The frame carries the drum, gears, brake and motor of a 12 V anchor winch, in salt spray; 10,000 a year. Datum: winch centre on the deck; places are (y aft, z up); left and right are as seen from the bow, with +x to the right. It stands at z 3 on M6 studs at x ±28, y −68 and 2. Its inner faces are at x ±56. Bushes: drum (−28, 76), 24 mm left, 16 right; brake shaft (46, 76), 16 both. Left: 10 mm spindle (21.2, 41.3). Right: 8 mm pawl pin (13, 100); spring hook (0.1, 99.9); 12.7 mm grommet (30, 22); 4.2 mm standoffs (−36±34, 62±28); motor (64.2, 40.2), 22 mm pilot, M5 screws (76.7, 61.9), (51.7, 18.6). The motor is 99 long, its shaft and pinion 29.5 more. M5 tie rod: (36.6, 106.1). Both pins end flush towards the drum. Cover inside, at x ±60: y ±101 at z 12, ±91 at 100, −61 to 45 at 134. Rope pull: 2,130 N forward.

Two shafts have to run true through both sides, so the frame is one U of 3 mm S235, stamped and bent in a progressive die, then powder coated. The bush seats are reamed in line after bending, since bending alone won't hold them. They are plugged while the frame is coated, as are the pilot, pin and standoff holes: 0.08 mm of powder would take 0.16 mm off a bore, and the pins have only 0.1 mm of play.

The inside bend radius is 3 mm, one thickness. The walls rise to z 132, and their upper corners are cut back and rounded to 10 mm to follow the cover.

Motor, shaft and pinion measure 128.5 mm together and can't be turned in between walls 112 mm apart. A 10 mm slot therefore runs from the pilot hole out through the right wall's rear edge, and the 8 mm shaft slides in from behind.

The holes for spindle and pawl pin are countersunk 1.3 mm deep on the drum's side, so their riveted tails end flush. The stud holes are 6.6 mm, which lets the frame settle on its four studs.

The part in CadQuery (millimetres):

```python
"""Frame."""

import cadquery as cq
from math import acos, cos, degrees, radians, sin

SHEET, BEND_R = 3, 3
BEND_OUT = BEND_R + SHEET
STUDS = [(x, y) for x in (-28, 28) for y in (-68, 2)]
GROMMET_HOLE, GROMMET_AT = 12.7, (30, 22)
WALL_IN = 56
WALL_OUT = WALL_IN + SHEET
FRAME_FRONT, FRAME_REAR = -96, 91  # the walls follow the cover, and screen gears and control board from the rope's window in its front
FRAME_CORNERS, FRAME_R = [(-89, 100), (-64, 132), (38, 132), (70, 109), (FRAME_REAR, 80)], 10
TIE_ANGLE = 25
TIE_D = 10
BOARD_AT = (-36, 62)
BOARD_PITCH = (68, 56)
FIRST, SECOND, THIRD = (1, 16, 64), (1.25, 17, 51), (1.5, 16, 64)
SPREAD = 0.15  # on each centre distance, so that holes 0.3 out of place bind no teeth
MOTOR_D = 63
MOTOR_PILOT = 22
MOTOR_PCD = 50
MOTOR_ANGLE = -63
MOTOR_SLOT = 10
SHAFT_D = 12
HUB_D = 20
BUSH, DRUM_BUSH = (SHAFT_D, 16, 20), (HUB_D, 24, 28)  # bore, seat, flange
SPINDLE_D = 10
RIVET_RIM = 1.3
CLIP_PLAY = 0.2
PAWL_REACH = 33
PAWL_RISE = 24
PAWL_BACK = 5
PAWL_PIN_D = 8
WIRE = 0.8
COIL_R = 7.5
COIL_TURNS = 5.25
COIL_END = -30
DRUM_AT, BRAKE_AT = (-28, 76), (46, 76)
DRUM_D = 127
GUARD_T = 0.8
GUARD_GAP = 1.8
GUARD_R = DRUM_D / 2 + GUARD_GAP + GUARD_T / 2


def polar(centre, radius, angle):
    return centre[0] + radius * cos(radians(angle)), centre[1] + radius * sin(radians(angle))


def centres(stage):
    return stage[0] * (stage[1] + stage[2]) / 2 + SPREAD


SPAN = BRAKE_AT[0] - DRUM_AT[0]
SPINDLE_ANGLE = 180 + degrees(acos((SPAN**2 + centres(SECOND)**2 - centres(THIRD)**2) / (2 * SPAN * centres(SECOND))))
SPINDLE_AT = polar(BRAKE_AT, centres(SECOND), SPINDLE_ANGLE)
MOTOR_AT = polar(BRAKE_AT, centres(FIRST), MOTOR_ANGLE)
MOTOR_HOLES = [polar((0, 0), MOTOR_PCD / 2, a) for a in (60, 240)]
MOTOR_SCREWS = [(MOTOR_AT[0] + u, MOTOR_AT[1] + v) for u, v in MOTOR_HOLES]
BOARD_SCREWS = [(BOARD_AT[0] + i * BOARD_PITCH[0] / 2, BOARD_AT[1] + j * BOARD_PITCH[1] / 2) for i in (-1, 1) for j in (-1, 1)]
PAWL_AT = (BRAKE_AT[0] - PAWL_REACH, BRAKE_AT[1] + PAWL_RISE)
SPRING_LEG = (PAWL_BACK + WIRE / 2 - COIL_R * sin(radians(COIL_END))) / cos(radians(COIL_END))
COIL_START = COIL_END - 360 * COIL_TURNS
SPRING_HOLE = polar(polar(polar(PAWL_AT, COIL_R, COIL_START), SPRING_LEG, COIL_START - 90), (SHEET - WIRE) / 2, 90)
TIE_AT = polar(DRUM_AT, GUARD_R + GUARD_T / 2 + CLIP_PLAY + TIE_D / 2, TIE_ANGLE)  # it backs the sheet guard behind the drum
WALL_HOLES = {
    -1: [(TIE_AT, 5.5)],
    1: [(TIE_AT, 5.5), (SPRING_HOLE, SHEET), (MOTOR_AT, MOTOR_PILOT + 0.2), (GROMMET_AT, GROMMET_HOLE),
        *[(p, 5.5) for p in MOTOR_SCREWS], *[(p, 4.2) for p in BOARD_SCREWS]],
}
RIVET_HOLES = {-1: (SPINDLE_AT, SPINDLE_D), 1: (PAWL_AT, PAWL_PIN_D)}  # countersunk on the drum's side
BUSH_SEATS = {-1: [(DRUM_AT, DRUM_BUSH[1]), (BRAKE_AT, BUSH[1])], 1: [(DRUM_AT, BUSH[1]), (BRAKE_AT, BUSH[1])]}

bend = (WALL_IN - BEND_R, BEND_OUT)
floor = (
    cq.Workplane("XZ", origin=(0, FRAME_FRONT, SHEET))
    .moveTo(0, 0)
    .lineTo(bend[0], 0)
    .threePointArc(polar(bend, BEND_OUT, -45), (WALL_OUT, BEND_OUT))
    .lineTo(WALL_OUT, BEND_OUT + 1)
    .lineTo(WALL_IN, BEND_OUT + 1)
    .lineTo(WALL_IN, BEND_OUT)
    .threePointArc(polar(bend, BEND_R, -45), (bend[0], SHEET))
    .lineTo(0, SHEET)
    .close()
    .extrude(FRAME_FRONT - FRAME_REAR)
)
wall = (
    cq.Workplane("YZ", origin=(WALL_IN, 0, 0))
    .polyline([(FRAME_REAR, SHEET + BEND_OUT), *FRAME_CORNERS[::-1], (FRAME_FRONT, SHEET + BEND_OUT)])
    .close()
    .extrude(SHEET)
    .edges("|X and (not <Z)")
    .fillet(FRAME_R)
)
frame = floor.union(wall).mirror("YZ", union=True)

for way, holes in WALL_HOLES.items():
    for place, d in holes + BUSH_SEATS[way]:
        frame = frame.cut(cq.Workplane("YZ", origin=(way * WALL_IN, *place)).circle(d / 2).extrude(way * SHEET))

for way, (place, d) in RIVET_HOLES.items():
    inside = cq.Plane(origin=(way * WALL_IN, *place), xDir=(0, 1, 0), normal=(-way, 0, 0))
    frame = (
        frame.copyWorkplane(cq.Workplane(inside))
        .pushPoints([(0, 0)])
        .cskHole(d, d + 2 * RIVET_RIM, 90, depth=SHEET)
    )

# the motor's shaft comes in through this slot
frame = frame.cut(
    cq.Workplane("YZ", origin=(WALL_IN, *MOTOR_AT)).box(MOTOR_D, MOTOR_SLOT, SHEET, centered=(False, True, False))
)
frame = frame.cut(cq.Workplane("XY", origin=(0, 0, SHEET)).pushPoints(STUDS).circle(6.6 / 2).extrude(SHEET))

result = frame
```
